Inside a robot's round head (inner radius 43 mm), this part carries a tilting camera face, 60,000 a year; from the head's centre, x is left, y rear and z up. The face weighs 40 g, its ears end at x ±19.6, its flat chin lies 14.2 below the tilt axis, rising 1 degree toward the front, and its flat back 12 behind it, and it must stop at 6 degrees down and 84 up against a 0.025 N m motor. The motor seats at x 24 and a hollow pivot at x -24, each with a 9 mm boss on the axis and screws at y ±12.5, z 6; wires already fixed to the face leave through the pivot, and a wire bundle of 1.8 mm rises at x = y = 0. A visor of 26.2 radius swings on 2 mm pins at y -9, z 8 in both sides; the head's floor is at z -19.2, with 4.4 mm bosses up to z -14.7 at (±24.6, ±23).

Both bearings must stay in line, so two cheeks and two ties are one ABS moulding. The face drops in from above, and motor and pivot enter from outside.

The cheeks start at x = 19.6, 2.5 mm thick at the foot and tapering upward for draft. Raised seats bring the motor and pivot out to x = 24, with 9.25 mm bores. The visor's pins press into holes of just under 2 mm.

The wires can't be threaded, because they already hang from the face. A 4 mm slot, open at the top, lets them drop to the tilt axis before the pivot goes on.

The visor's lowest point is z = 8 - 26.2 = -18.2, below the ties' tops at -18. The ties therefore lie in front of and behind it, at y -30 to -16 and 11 to 26.5. The rear one carries a clip for the wire bundle.

Four pads on the ties stop the chin and the back. At the rear pads, 16 mm from the axis, the motor pushes with only 1.6 N. Cupped feet fit over the floor's bosses and centre the yoke.

The part in CadQuery (millimetres):

```python
"""Yoke."""

import math
import cadquery as cq

X, Z = cq.Vector(1, 0, 0), cq.Vector(0, 0, 1)
SIDES = (1, -1)
FAR = 200  # longer than any piece
DRAFT, DEEP_DRAFT = 1, 0.6
WALL, THIN_WALL = 1.5, 1.2
GAP = 0.1  # seam between two mouldings
PLAY = 0.25  # on the diameter of a moulded bearing
GRIP = 0.05  # a push fit takes out rattle only: each piece so fitted is also shut in, and keyed if it carries torque
PILOT = 1.6
CLEAR = 2.3
BOSS = 4.4
TOWER = 6.6
BOWL_FOOT = -20.7
BOWL_FLOOR = BOWL_FOOT + WALL
FACE_HALF, CHIN = 17.8, 14.2  # sides and chin of the trimmed ball
HUMP_BACK = 12
TILT_RANGE = (-6, 84)  # the lens looks out as far as 65; the rest of the travel parks it under the dome, for privacy
CHEEK_X, CHEEK_T, CHEEK_R, CHEEK_FACE = 19.6, 2.5, 36.6, 24
CHEEK_OUTLINE = ((-31, BOWL_FLOOR), (27, BOWL_FLOOR), (26.9, -14), (17.5, -12), (17, 11), (-9, CHEEK_R), (-30, CHEEK_R))
YOKE_TIES, YOKE_FEET, YOKE_FOOT_Z = ((-30, -16), (11, 26.5)), [(a * 24.6, b * 23) for a in SIDES for b in SIDES], -14.7
TILT_PAD_X, TILT_PAD_Y = 13.8, (-26, 16)
PIVOT_D = 9
CHEEK_SLOT = 4
YOKE_CLIP_Y = 13
VISOR_AT = (-9, 8)
DOWEL_D = 2
CAN_OFFSET = 6
LUG_PITCH = 25
HARNESS_D, CLIP, CLIP_SQUEEZE = 1.8, (1, 3, 2), 0.2  # six high-flex wires of 30 AWG (40 x 0.04 copper alloy) in FEP; clip: each jaw's size


def tan(degrees):
    return math.tan(math.radians(degrees))


def pins(spots, way, d, length, draft=DRAFT):
    """Round bosses from each spot along way, d across at the spot and narrowing by the draft."""
    if draft:
        solids = [cq.Solid.makeCone(d / 2, d / 2 - length * tan(draft), length, cq.Vector(*spot), way) for spot in spots]
    else:
        solids = [cq.Solid.makeCylinder(d / 2, length, cq.Vector(*spot), way) for spot in spots]
    return cq.Workplane("XY").newObject(solids)


def at_x(x, spots):
    return [(x, y, z) for y, z in spots]


def at_z(z, spots):
    return [(x, y, z) for x, y in spots]


def harness_clip(origin):
    """Two jaws that stand at the origin and grip the harness, which runs along y."""
    x = (HARNESS_D - CLIP_SQUEEZE + CLIP[0]) / 2
    return (
        cq.Workplane("XY", origin=origin)
        .pushPoints([(s * x, 0) for s in SIDES])
        .rect(*CLIP[:2])
        .extrude(CLIP[2])
    )


TILT_SCREWS = [(s * LUG_PITCH / 2, CAN_OFFSET) for s in SIDES]
TIE_TOP = BOWL_FLOOR + THIN_WALL


def make_yoke():
    """Two cheeks on two ties."""
    lean = (CHEEK_R - BOWL_FLOOR) * tan(DEEP_DRAFT)
    section = (
        cq.Workplane("XZ")
        .polyline([
            (CHEEK_X, BOWL_FLOOR),
            (CHEEK_X + CHEEK_T, BOWL_FLOOR),
            (CHEEK_X + CHEEK_T - lean, CHEEK_R),
            (CHEEK_X + lean, CHEEK_R),
        ])
        .close()
        .extrude(FAR, both=True)
    )
    yoke = (
        cq.Workplane("YZ")
        .polyline(CHEEK_OUTLINE)
        .close()
        .extrude(CHEEK_FACE)
        .intersect(cq.Workplane("YZ").circle(CHEEK_R).extrude(CHEEK_FACE))
        .intersect(section)
    )

    # seat of the stepper or the pivot, seat of the visor's dowel, and two feet
    feet = [(x, y) for x, y in YOKE_FEET if x > 0]
    yoke = (
        yoke
        .union(pins([(CHEEK_FACE, 0, 0)], -X, PIVOT_D + 3.2, CHEEK_FACE - CHEEK_X - 1, -DRAFT))
        .union(pins(at_x(CHEEK_FACE, [*TILT_SCREWS, VISOR_AT]), -X, BOSS, CHEEK_FACE - CHEEK_X - 1, -DRAFT))
        .cut(pins([(CHEEK_FACE, 0, 0)], -X, PIVOT_D + PLAY, CHEEK_T * 2, 0))
        .cut(pins(at_x(CHEEK_FACE, TILT_SCREWS), -X, PILOT, CHEEK_T * 2, 0))
        .cut(pins(at_x(CHEEK_FACE, [VISOR_AT]), -X, DOWEL_D - GRIP / 2, CHEEK_T * 2, 0))
        .cut(pins(at_x(CHEEK_FACE, [VISOR_AT]), -X, DOWEL_D + 0.6, 0.35, 45))
        .union(pins(at_z(BOWL_FLOOR, feet), Z, TOWER + 0.6, YOKE_FOOT_Z + WALL - BOWL_FLOOR))
        .cut(pins(at_z(BOWL_FLOOR, feet), Z, BOSS + 2 * GAP, YOKE_FOOT_Z - BOWL_FLOOR))
        .cut(pins(at_z(YOKE_FOOT_Z, feet), Z, CLEAR, WALL, 0))
        .mirror("YZ", union=True)
    )

    # the leads that hang out of the face drop into this slot; the pivot's flange bridges it
    yoke = yoke.cut(
        cq.Workplane("XY", origin=(-CHEEK_FACE, 0, 0))
        .rect(2 * (CHEEK_FACE - FACE_HALF), CHEEK_SLOT)
        .extrude(CHEEK_R, taper=-DRAFT)
    )

    # the visor swings down between the ties
    for y0, y1 in YOKE_TIES:
        yoke = yoke.union(
            cq.Workplane("XY", origin=(0, (y0 + y1) / 2, BOWL_FLOOR))
            .box(2 * (CHEEK_X + 1), y1 - y0, THIN_WALL, centered=(True, True, False))
        )
    yoke = yoke.union(harness_clip((0, YOKE_CLIP_Y, TIE_TOP)))

    # the chin stops on the front pads, the back shell on the rear ones
    down, up = -TILT_RANGE[0], 90 - TILT_RANGE[1]
    front, rear = TILT_PAD_Y
    front_z = -CHIN / math.cos(math.radians(down)) + (front - 1) * tan(down - DRAFT)
    rear_z = -HUMP_BACK / math.cos(math.radians(up)) + (rear - 1) * tan(up)
    for y, z in ((front, front_z), (rear, rear_z)):
        for s in SIDES:
            yoke = yoke.union(
                cq.Workplane("XY", origin=(s * TILT_PAD_X, y, TIE_TOP))
                .rect(WALL, 2)
                .extrude(z - TIE_TOP - GAP, taper=DRAFT)
            )
    return yoke


result = make_yoke()
```
